- Insulates one end of a stator tooth from its coil and keeps the coil's end turns in place. Twelve are needed at each end of the stack; 120,000 a year.
- Teeth: one every 30°, 8.4 mm wide. The tips begin at radius 31 mm, the coil room runs from 32.6 to 47 mm, and slot mouths are 2 mm.
- Each side of the coil lies in a slot liner, 0.25 mm thick, which runs 3 mm past the stack at each end and parts the coil from the tooth's flank.
- The end turns stand 7 mm high and are wound in layers under tension.
- The rotor, 30.5 mm in radius, turns inside. The housing round the front end narrows to 49.3 mm radius.
- At least 2.5 mm of creepage from coil to iron.
- Up to 130 °C; must not feed a flame.

Wire tension at 130 °C calls for a stiff plastic, so I take glass-filled, flame-retardant PBT, injection moulded. The base follows the tooth's own outline and is 3 mm thick, which gives the creepage over its edge with some in hand.

The 0.71 mm wire is pulled round the two top edges of the base along the tooth's flanks. Square edges could crack its enamel and short the turns, so both have a 1 mm round along the whole width of the coil. The liner folds over the round, and its 3 mm beyond the iron stay.

Two walls, 7 mm high like the end turns, keep the layers from sliding off. The inner one is 1.2 mm thick and 13 mm wide and stands on the tooth tip, clear of the rotor. The outer one begins at 47.1 mm, just beyond the coil, and ends at 48.8 mm, inside the housing. The base reaches 49 mm.

Each cap is a 30° piece with a 0.4 mm gap to the next, so that the teeth can be wound one by one. It is symmetrical about the tooth, so the same cap turned over serves the other end, and one mould makes them all.

CAD program (OpenSCAD, mm):

```openscad
// Winding cap. Covers one end of the tooth on +x, and keeps its coil between an inner and an outer wall.

$fn = 96;
ROUND_FN = 360;  // for the large radii
eps = 0.01;

STATOR_D = 104;
STATOR_BORE = 62;
SLOTS = 12;
TOOTH_W = 8.4;
SLOT_IN = 32.6;
SLOT_OUT = 47;
SLOT_MOUTH = 2;
SLOT_CORNER = 0.6;
// caps and liners give 3 of creepage to the iron
INSULATOR_D = 98;
INSULATOR_BORE = 62.6;
INSULATOR_T = 3;
INSULATOR_GAP = 0.4;
END_TURN = 7;
WIRE_ROUND = 1;  // on the base's top edges along the tooth, so that the wire's enamel doesn't crack there

SLOT_TURN = 180 / SLOTS;

// The room beside a tooth, up to the slot's middle on +x; it laps over the middle by eps.
module half_slot() {
    intersection() {
        circle(SLOT_OUT, $fn = ROUND_FN);
        rotate(-SLOT_TURN) translate([SLOT_IN, TOOTH_W / 2]) square(SLOT_OUT);
        translate([0, eps - SLOT_OUT]) square(SLOT_OUT);
    }
}

// A slot with its mouth; its middle is +x.
module slot_outline() {
    offset(r = -SLOT_CORNER) offset(delta = SLOT_CORNER) {
        offset(r = SLOT_CORNER) offset(delta = -SLOT_CORNER) {
            half_slot();
            mirror([0, 1]) half_slot();
        }
        translate([SLOT_IN, 0])
            square([2 * (SLOT_IN + 1) - STATOR_BORE, SLOT_MOUTH], center = true);
    }
}

module base_outline() {
    apex = INSULATOR_GAP / 2 / sin(SLOT_TURN);
    difference() {
        intersection() {
            circle(d = INSULATOR_D, $fn = ROUND_FN);
            polygon([
                [apex, 0],
                [apex + STATOR_D, -STATOR_D * tan(SLOT_TURN)],
                [apex + STATOR_D, STATOR_D * tan(SLOT_TURN)]
            ]);
        }
        circle(d = INSULATOR_BORE, $fn = ROUND_FN);
        for (side = [-1, 1]) rotate(side * SLOT_TURN) slot_outline();
    }
}

// What the round takes off the base's top edge on +y, seen along the tooth.
module wire_round() {
    difference() {
        translate([TOOTH_W / 2 - WIRE_ROUND, INSULATOR_T - WIRE_ROUND])
            square([WIRE_ROUND + SLOT_CORNER, WIRE_ROUND + eps]);
        translate([TOOTH_W / 2 - WIRE_ROUND, INSULATOR_T - WIRE_ROUND])
            circle(WIRE_ROUND);
    }
}

// A rounded block that narrows by angle on its way up.
module drafted_block(width, length, radius, height, angle) {
    hull()
        for (x = [-1, 1], y = [-1, 1])
            translate([x * (width / 2 - radius), y * (length / 2 - radius), -eps])
                cylinder(h = height + eps, r1 = radius, r2 = radius - height * tan(angle));
}

// A piece of a ring on +x, with all its sides drafted by angle.
module outer_wall(width, height, angle) {
    r_in = SLOT_OUT + 0.1;
    r_out = INSULATOR_D / 2 - 0.2;
    lean = height * tan(angle);
    low = width / 2 + tan(angle);
    high = width / 2 - (height + 1) * tan(angle);
    intersection() {
        rotate_extrude($fn = ROUND_FN)
            polygon([[r_in, -eps], [r_out, -eps], [r_out - lean, height], [r_in + lean, height]]);
        rotate([90, 0, 90])
            linear_extrude(STATOR_D / 2)
                polygon([[-low, -1], [low, -1], [high, height + 1], [-high, height + 1]]);
    }
}

module cap() {
    difference() {
        linear_extrude(INSULATOR_T) base_outline();
        // the round stops just short of both walls, so that it doesn't undercut them
        translate([SLOT_IN + 0.1, 0, 0])
            rotate([90, 0, 90])
                linear_extrude(SLOT_OUT - SLOT_IN - 0.4) {
                    wire_round();
                    mirror([1, 0]) wire_round();
                }
    }
    translate([SLOT_IN - 0.65, 0, INSULATOR_T]) drafted_block(1.2, 13, 0.4, END_TURN, 0.6);
    translate([0, 0, INSULATOR_T]) outer_wall(20, END_TURN, 1);
}

cap();
```
